This block carries one end of both gears in a pump and seals their side faces. It must float. Datum: gear-side face, midway between the axes; axes at y = ±16, suction at +x, outlet at -x.

- Chamber: two 37.3 bores joined by a 29 wide opening. An end wall stands 22.0 to 22.12 behind the datum.
- Journals 17.95, reaching 21.5 back, in bought bushes 20 outside and 20 long, up to 10.5 kN each.
- Gears: base pitch 7.38, working pressure angle 28.2°. Oil trapped between the teeth must escape.
- At 250 bar, oil on the gear side pushes the block away with an estimated 19 to 23 kN. Outlet oil behind it must win, narrowly.
- A rubber seal with a backup strip divides the oil behind the block. It needs a groove 4 wide and 1.8 deep.

Bush leakage must drain to suction. The oil reaches 80 °C. We use 12,000 a year.

To float, the block is 37.26 across each lobe, 0.04 under the bore, and 22 long. The seal groove draws a 3 round both bushes, open to the suction side. Outlet oil outside it acts on 964 mm², or 24.1 kN, against at most 23. That margin is thin and has to be tested.

Two recesses in the gear face vent the trapped oil. The land between them is 7.38 x cos 28.2° = 6.5, which passes the oil from outlet to suction. A slot links the suction recess to both bushes, and channels behind join the bushes to the suction as well. A 0.8 chamfer leads outlet oil round the rim but stops 45° short of the suction side, where the last teeth seal.

Gravity die casting in A356, T6, forms the outline; outline and bores are then machined in one set-up. Seats of 19.99 grip the bushes. The gear face is lapped, and tin plating helps it run against steel.

CAD program (CadQuery, mm):

```python
"""Bearing block. z = 0 faces the gears; the back carries the seal."""

import math
import cadquery as cq

OFFSET = 16  # half the centre distance
AXES = DRIVE, DRIVEN = (0, OFFSET), (0, -OFFSET)
BORE_D, BORE_WAIST = 37.3, 29
BUSH_OD = 20
BUSH_SEAT, BUSH_LEAD = BUSH_OD - 0.01, 0.8  # 0.01 closer again once tinned, to grip in aluminium at 80 C
BLOCK_D = BORE_D - 0.04
BLOCK_L = 22
BLOCK_WAIST_R = 6.5
RELIEF_W, RELIEF_R, RELIEF_LAND, DRAIN_W, RECESS_DEPTH = 8, 2, 6.5, 6, 1.5
OIL_SLOT_X, OIL_SLOT_L = RELIEF_LAND / 2 + RELIEF_R, 20  # from the inlet relief into both bushes
FEED_CHAMFER, FEED_END = 0.8, 45  # leads outlet oil round the teeth, up to this angle from the inlet side
SEAL_R, SEAL_WAIST_R, SEAL_KNEE_R, SEAL_WRAP = 14, 2.5, 3, 85  # middle of the 3-shaped groove
SEAL_GROOVE_W, SEAL_GROOVE_DEPTH, SEAL_GROOVE_FILLET = 4, 1.8, 0.2


def polar(r, degrees, centre=(0, 0)):
    angle = math.radians(degrees)
    return centre[0] + r * math.cos(angle), centre[1] + r * math.sin(angle)


def block_section():
    r = BLOCK_D / 2
    reach = r + BLOCK_WAIST_R
    waist_x = math.sqrt(reach**2 - OFFSET**2)  # centre of the waist radius
    x, y = waist_x * r / reach, OFFSET * BLOCK_WAIST_R / reach  # where it meets the round ends
    return (
        cq.Workplane("XY")
        .moveTo(x, y)
        .threePointArc((0, OFFSET + r), (-x, y))
        .threePointArc((BLOCK_WAIST_R - waist_x, 0), (-x, -y))
        .threePointArc((0, -OFFSET - r), (x, -y))
        .threePointArc((waist_x - BLOCK_WAIST_R, 0), (x, y))
        .close()
    )


def seal_area(out, leg=6):
    """All inside the 3 round both bushes, open to the inlet; out moves it towards the high-pressure side."""
    reach = SEAL_R + SEAL_WAIST_R
    swing = math.degrees(math.asin(OFFSET / reach))
    turn = 90 - SEAL_WRAP
    waist = (-polar(reach, swing)[0], 0)
    knee = polar(SEAL_R + SEAL_KNEE_R, turn, DRIVE)
    waist_r, bow_r, knee_r = SEAL_WAIST_R - out, SEAL_R + out, SEAL_KNEE_R - out
    knee_end = polar(knee_r, turn - 90, knee)
    tip = polar(leg, turn, knee_end)
    return (
        cq.Workplane("XY", origin=(0, 0, BLOCK_L - SEAL_GROOVE_DEPTH))
        .moveTo(*polar(waist_r, 0, waist))
        .threePointArc(polar(waist_r, swing / 2, waist), polar(waist_r, swing, waist))
        .threePointArc(polar(bow_r, (180 + swing + turn) / 2, DRIVE), polar(bow_r, turn, DRIVE))
        .threePointArc(polar(knee_r, turn - 135, knee), knee_end)
        .lineTo(*tip)
        .lineTo(tip[0], 0)
        .mirrorX()
        .extrude(SEAL_GROOVE_DEPTH)
    )


groove = (
    seal_area(SEAL_GROOVE_W / 2)
    .cut(seal_area(-SEAL_GROOVE_W / 2))
    .faces("<Z")
    .edges()
    .fillet(SEAL_GROOVE_FILLET)
)

# the rim stays sharp at the inlet, where two teeth seal
x, y = polar(BLOCK_D, FEED_END)
inlet_rim = (
    cq.Workplane("XY")
    .polyline([DRIVE, DRIVEN, (x, -OFFSET - y), (x, OFFSET + y)])
    .close()
    .extrude(FEED_CHAMFER)
    .intersect(block_section().extrude(FEED_CHAMFER))
)

# reliefs for the oil trapped in the mesh
reliefs = (
    cq.Workplane("XY")
    .rarray(RELIEF_LAND + BORE_WAIST, 1, 2, 1)
    .rect(BORE_WAIST, RELIEF_W)
    .extrude(RECESS_DEPTH)
    .edges("|Z")
    .fillet(RELIEF_R)
)
# the opening teeth draw inlet oil through the bushes
oil_slot = (
    cq.Workplane("XY")
    .center(OIL_SLOT_X, 0)
    .slot2D(OIL_SLOT_L + 2 * RELIEF_R, 2 * RELIEF_R, 90)
    .extrude(RECESS_DEPTH)
)

# channels between the bushes and the inlet
drains = (
    cq.Workplane("XY", origin=(0, 0, BLOCK_L))
    .center(OFFSET / 2, OFFSET / 2)
    .slot2D(math.hypot(OFFSET, OFFSET) + DRAIN_W, DRAIN_W, -45)
    .extrude(-RECESS_DEPTH)
    .mirror("XZ", union=True)
)

block = (
    block_section()
    .extrude(BLOCK_L)
    .faces("<Z")
    .edges()
    .chamfer(FEED_CHAMFER)  # it also leads the block into the bore
    .union(inlet_rim)
    .faces("<Z")
    .workplane(origin=(0, 0, 0))
    .pushPoints(AXES)
    .cskHole(BUSH_SEAT, BUSH_SEAT + 2 * BUSH_LEAD, 90)
    .cut(reliefs.union(oil_slot))
    .cut(drains)
    .cut(groove)
)

result = block
```
